- Closes the belt case at an actuator's rear; fitters remove it to change the belt.
- Origin: screw axis, on the case's joint face; y up, z outward.
- The case's rim is 80 x 142 mm, corners 10, centred at (0, 31).
- Case threads: M5 at (±35, 0) and (±35, 70.2). Pins of 3 mm, 4 proud, at (0, -35.5) and (0, 97.5).
- Four 12 mm bolt heads at (±30, ±30) pass through to z 10.3. A clevis may rest on them and must not load this part.
- Inside, the turning screw reaches z 4.8, and screws on the motor's pulley at (0, 70.2) reach 3.8.
- Dust must stay out; no splashing.
- It sees only knocks and handling. 3,000 a year.

The clevis plane at 10.3 mm limits the height, so the cover is 10 mm high and stays 0.3 mm below it. With no thrust to carry, a 2.5 mm skin is enough. That shape is die-cast in A380 with 1.5° of outer draft; the joint face is milled flat, since no gasket seals it.

The skin's inner face lies at 7.5 mm, 2.7 mm clear of the turning screw.

The M5 screws sit only 5 mm from the edge, so their heads lie in notches open to the side. Each notch has a 5.5 mm radius and a floor 4 mm above the joint. A 5 mm head then ends at 9 mm, below the outer face.

Four 12.4 mm holes clear the bolt heads by 0.2 mm all round, each inside a 16.5 mm boss; these gaps still need a dust test. The pins enter blind 3.1 mm holes, 5 mm deep.

The model, in CadQuery:

```python
"""Case cover."""

import math
import cadquery as cq

COVER_T = 10
CENTRES = 70.2
CLEAR = {2: 2.4, 2.5: 2.9, 3: 3.4, 4: 4.5, 5: 5.5, 6: 6.6}
DRILL_POINT = 140
FACE_SQUARE = 60


def four(x, y):
    return [(x, y), (-x, y), (-x, -y), (x, -y)]


FACE_HOLES = four(FACE_SQUARE / 2, FACE_SQUARE / 2)
CASE_W, CASE_H, CASE_R = 80, 142, 10
CASE_MID = (CASE_H - CASE_W) / 2
COVER_BOLTS = [(x, y) for x in (35, -35) for y in (0, CENTRES)]
NOTCH_R, NOTCH_MOUTH, NOTCH_FLOOR, SEAM = 5.5, 14, 4, 0.6
COVER_DRAFT = 1.5
WALL = 2.5
BOSS_D = 9
PIN_BOSS_D = 7
COVER_PINS, COVER_PIN_D, COVER_PIN_DEEP = [(0, CASE_MID + way * 66.5) for way in (1, -1)], 3, 6
SLEEVE_HOLE = 12.4
SLEEVE_BOSS_D = 16.5


def point_of(drill):
    return drill / 2 / math.tan(math.radians(DRILL_POINT / 2))


def blind(drill, drilled):
    """A hole toward +z that ends in the drill's point."""
    r = drill / 2
    return (
        cq.Workplane("XZ")
        .polyline([(0, 0), (r, 0), (r, drilled), (0, drilled + point_of(drill))])
        .close()
        .revolve(360, (0, 0, 0), (0, 1, 0))
    )


def beside(corner, other):
    """The end of a corner's rounding on the side of the other corner."""
    part = corner[2] / math.dist(corner[:2], other[:2])
    return tuple(a + (b - a) * part for a, b in zip(corner[:2], other[:2]))


def rounded(corners, z):
    """A closed outline through corners (x, y, radius); two that meet make one half round."""
    at = beside(corners[-1], corners[0])
    path = cq.Workplane("XY", origin=(0, 0, z)).moveTo(*at)
    half = False
    for k, corner in enumerate(corners):
        after = corners[(k + 1) % len(corners)]
        start, end = beside(corner, corners[k - 1]), beside(corner, after)
        if not half and math.dist(at, start) > 1e-6:
            path = path.lineTo(*start)
        half = corner[2] == after[2] and math.dist(end, beside(after, corner)) < 1e-6
        if not half:
            path = path.tangentArcPoint(end, relative=False)
            at = end
    return path.close()


def belt_room(wall, bosses, z):
    """The room inside the wall, less the bosses that stand against it: (their places, their diameter)."""
    side, corner_r = CASE_W / 2 - wall, CASE_R - wall
    low, high = CASE_MID - CASE_H / 2 + wall, CASE_MID + CASE_H / 2 - wall
    right = []
    for y, x, r in sorted((y, x, d / 2) for places, d in bosses for x, y in places if x >= 0):
        if x == 0 and y < 0:
            right += [(r, y + r, r), (r, low, 2), (side, low, corner_r)]
        elif x == 0:
            right += [(side, high, corner_r), (r, high, 2), (r, y - r, r)]
        elif y < 0:  # it fills its corner
            right[-1:] = [(x - r, low, 2), (x - r, y + r, r), (side, y + r, 2)]
        else:
            right += [(side, y - r, 2), (x - r, y - r, r), (x - r, y + r, r), (side, y + r, 2)]
    left = [(-x, y, r) for x, y, r in reversed(right)]
    return rounded(right[2:] + left + right[:2], z)


RIM_BOSSES = [(COVER_BOLTS, BOSS_D), (COVER_PINS, PIN_BOSS_D)]


def screw_notch():
    """Open to the side, with flared flanks."""
    reach = CASE_W / 2 - COVER_BOLTS[0][0]
    flare = math.atan((NOTCH_MOUTH / 2 - NOTCH_R) / reach)
    x, y = -NOTCH_R * math.sin(flare), NOTCH_R * math.cos(flare)
    far = (2 * reach, y + (2 * reach - x) * math.tan(flare))
    return (
        cq.Workplane(cq.Plane(origin=(0, 0, 0), xDir=(1, 0, 0), normal=(0, 0, -1)))
        .moveTo(x, y)
        .threePointArc((-NOTCH_R, 0), (x, -y))
        .lineTo(far[0], -far[1])
        .lineTo(*far)
        .close()
        .extrude(COVER_T - NOTCH_FLOOR, taper=3)
        .faces("<Z")
        .edges("not >X")
        .fillet(0.6)
    )


def cover_casting():
    """The cover before drilling."""
    step = NOTCH_FLOOR - WALL
    outline = cq.Sketch().rect(CASE_W, CASE_H).vertices().fillet(CASE_R)
    cover = (
        cq.Workplane("XY", origin=(0, CASE_MID, 0))
        .placeSketch(outline)
        .extrude(COVER_T, taper=COVER_DRAFT)
        .faces(">Z").edges().fillet(0.5)
        .faces("<Z").edges().chamfer(SEAM)
    )
    cover = cover.cut(belt_room(WALL - 0.5, RIM_BOSSES, 0).extrude(step, taper=4))
    bosses = [(COVER_BOLTS, 2 * (NOTCH_R + WALL)), (COVER_PINS, PIN_BOSS_D + 1), (FACE_HOLES, SLEEVE_BOSS_D)]
    room = belt_room(WALL, bosses, step).extrude(COVER_T - WALL - step, taper=4)
    cover = cover.cut(room.faces(">Z").edges().fillet(0.8))
    notch = screw_notch()
    for x, y in COVER_BOLTS:
        cover = cover.cut(notch.rotate((0, 0, 0), (0, 0, 1), 180 * (x < 0)).translate((x, y, COVER_T)))
    return cover


cover = cover_casting()
cover = cover.cut(cq.Workplane("XY").pushPoints(COVER_BOLTS).circle(CLEAR[5] / 2).extrude(COVER_T))
for x, y in COVER_PINS:
    cover = cover.cut(blind(COVER_PIN_D + 0.1, COVER_PIN_DEEP - 1).translate((x, y, 0)))
cover = cover.cut(cq.Workplane("XY").pushPoints(FACE_HOLES).circle(SLEEVE_HOLE / 2).extrude(COVER_T))

result = cover
```
